This terminal joins one pad of a pluggable module's card to the host board, carrying 0.5 A or half of a 100 ohm pair. From its plated hole, 0.60 mm across in a 1.5 board, the contact point lies 18.45 ahead and 0.2 to the left seen from the front, on the upper face of a 1.0 card whose mid-plane is 19.7 up, and it should press with 0.3 to 0.7 N; a moulded carrier holds everything from 8.75 ahead of the hole back and down to the board, and the front end moves in a groove 0.45 wide. Its pair partner runs 0.8 to the side and has its hole 1.25 further back, yet both leads must face each other and be equally long. Five go into each product, so 1.5 million a year.

Spring, lead and press-fit tail are blanked as one from phosphor bronze strip, 0.25 thick, in a high-speed die, with gold at the crown and tin on the tail. At this volume that saves every joint.

The beam bends in the plane of the strip. It is free for 9.7 and tapers from 0.7 high to 0.3, which spreads the stress. Its rounded crown rests 0.15 above the card's mid-plane, so the card lifts it 0.35, at about 0.46 N and some 230 MPa. A sidestep of 0.2 ahead of the carrier puts it on its pad.

The lead is 0.5 wide and turns down on a 3.7 radius. It descends 0.625 behind its hole, midway between the pair's two holes, and only the foot steps forward, so the partner can follow the same path and step back. The tail's eye is 0.70 wide and squeezes into the 0.60 hole; its solid parts, 0.52 across corners, clear it.

The part in CadQuery (millimetres):

```python
"""Contact A4.

x runs forward and z up. The contact's plated hole is at x = -59.95, y = 0, and the top of the host board at z = -13.25.
A wafer is a moulded carrier with its contacts: this one sits in an A wafer, its pair partner in the B wafer beside it.
"""

from math import tan
import cadquery as cq

T, PLAY = 0.25, 0.05
PORT_H = 8.95
LENGTH, HEIGHT = 65, 25.5
TOP = HEIGHT / 2
DECK = TOP - T - PORT_H  # the face on which a module's belly slides
STANDOFF = 0.5
SEAT = -TOP - STANDOFF  # top of the host board
NOSE_X = -38.4
REAR_X = T + PLAY - LENGTH
SLOT_Z = DECK + 2.9  # the card lies 2.25 to 3.25 over the belly of a module that has 0.4 of play
PITCH = 0.8
ROW_OFFSET = 0.2
STRIP, LEAD_W, BEAM_Z, JOG_X, JOG_L = 0.25, 0.5, 0.8, -47.1, 0.7
BEAM_X, BUMP_X, CONTACT_X, TIP_X = -51.2, -42.3, -41.5, -40.5
ROOT_H, ROOT_L, NECK_H, BUMP_Z, TIP_Z, TIP_H = 0.7, 1.0, 0.3, 0.08, 0.75, 0.1
FOOT_H, FOOT_STEP = 2.0, (1.6, 0.8)
TAIL_X, TAIL_PITCH, TAIL_L, TAIL_EYE, TAIL_LEG = -52.45, 1.25, 2.0, 0.7, 0.21  # for plated holes of 0.6


def folded(plane, points, radius, t):
    """Section of a sheet whose middle runs through the points, with rounded corners."""
    path = [cq.Vector(*p) for p in points]
    ways = [(b - a).normalized() for a, b in zip(path, path[1:])]
    setbacks = [0] + [radius * tan(into.getAngle(out) / 2) for into, out in zip(ways, ways[1:])] + [0]
    there, back = [], []
    for a, b, way, s, e in zip(path, path[1:], ways, setbacks, setbacks[1:]):
        start, end = a + way * s, b - way * e
        aside = cq.Vector(-way.y, way.x) * (t / 2)
        there.append((start + aside, end + aside))
        back.insert(0, (end - aside, start - aside))

    first = there[0][0]
    section = cq.Workplane(plane).moveTo(first.x, first.y)
    for side in (there, back):
        for i, (start, end) in enumerate(side):
            if i > 0:
                section = section.tangentArcPoint((start.x, start.y), relative=False)
            elif side is back:
                section = section.lineTo(start.x, start.y)
            section = section.lineTo(end.x, end.y)
    return section.close()


def contact_tail(x):
    """Press-fit tail that hangs from the seat. Where it is solid, above and below the eye, it clears its hole."""
    neck, tip, middle, half = 0.3 * TAIL_EYE, 0.14 * TAIL_EYE, -0.47 * TAIL_L, 0.32 * TAIL_L
    side = [(neck, 0), (neck, middle - half), (tip, -TAIL_L)]
    plane = cq.Workplane("XZ", origin=(x, 0, SEAT))
    blade = plane.polyline(side[::-1] + [(-u, v) for u, v in side]).close().extrude(PITCH, both=True)
    eye = plane.center(0, middle).ellipse(TAIL_EYE / 2, half + TAIL_LEG).extrude(PITCH, both=True)
    hole = plane.center(0, middle).ellipse(TAIL_EYE / 2 - TAIL_LEG, half).extrude(PITCH, both=True)
    return blade.union(eye).cut(hole)


def tail_x(level, stagger):
    """Eight rows of tails: four from the A wafers (stagger 0), four from the B wafers between them."""
    return TAIL_X - TAIL_PITCH * (2 * level + stagger)


def row_of(level):
    """Height of a level's slot, and its side of the card: levels 0 and 1 serve the lower slot, 2 and 3 the upper."""
    return SLOT_Z if level > 1 else -SLOT_Z, 1 if level % 2 else -1


def make_lead(level):
    """A lead from its beam to its foot. It is the same in all wafers, so the halves of a pair face each other and are equally long."""
    slot, row = row_of(level)
    x, z = tail_x(level, 0.5), slot + row * BEAM_Z
    path = [(BEAM_X, z), (x, z), (x, SEAT + FOOT_H)]
    return folded("XZ", path, ROOT_H + level, LEAD_W).extrude(PITCH, both=True)


def make_contact(level, stagger):
    """The rows stand 0.3 apart, so a card of 1.0 bends each tapered beam 0.35; the tips lie behind the slot's walls."""
    slot, row = row_of(level)
    leg, tail, low = tail_x(level, 0.5), tail_x(level, stagger), BEAM_Z - ROOT_H / 2
    beam = [(BEAM_X - ROOT_L, BEAM_Z - LEAD_W / 2), (BEAM_X, low), (BUMP_X, low), (CONTACT_X, BUMP_Z), (TIP_X, TIP_Z),
            (TIP_X, TIP_Z + TIP_H), (BUMP_X, low + NECK_H), (BEAM_X, low + ROOT_H), (BEAM_X - ROOT_L, BEAM_Z + LEAD_W / 2)]
    spring = (
        cq.Workplane("XZ")
        .polyline([(u, slot + row * v) for u, v in beam])
        .close()
        .extrude(PITCH, both=True)
        .edges(cq.selectors.NearestToPointSelector((CONTACT_X, 0, slot + row * BUMP_Z)))
        .fillet(0.5)
    )
    # The foot steps forward in A wafers and as far back in B wafers
    steps = [(leg, SEAT + FOOT_H), (leg, SEAT + FOOT_STEP[0]), (tail, SEAT + FOOT_STEP[1]), (tail, SEAT)]
    foot = folded("XZ", steps, STRIP + LEAD_W / 2, LEAD_W).extrude(PITCH, both=True)
    # The beam steps aside onto its pad
    jog = [(REAR_X, 0), (JOG_X, 0), (JOG_X + JOG_L, -row * ROW_OFFSET), (NOSE_X, -row * ROW_OFFSET)]
    sheet = folded("XY", jog, 3 * STRIP + STRIP / 2, STRIP).extrude(HEIGHT, both=True)
    return make_lead(level).union(spring).union(foot).union(contact_tail(tail)).intersect(sheet)


result = make_contact(3, 0)
```
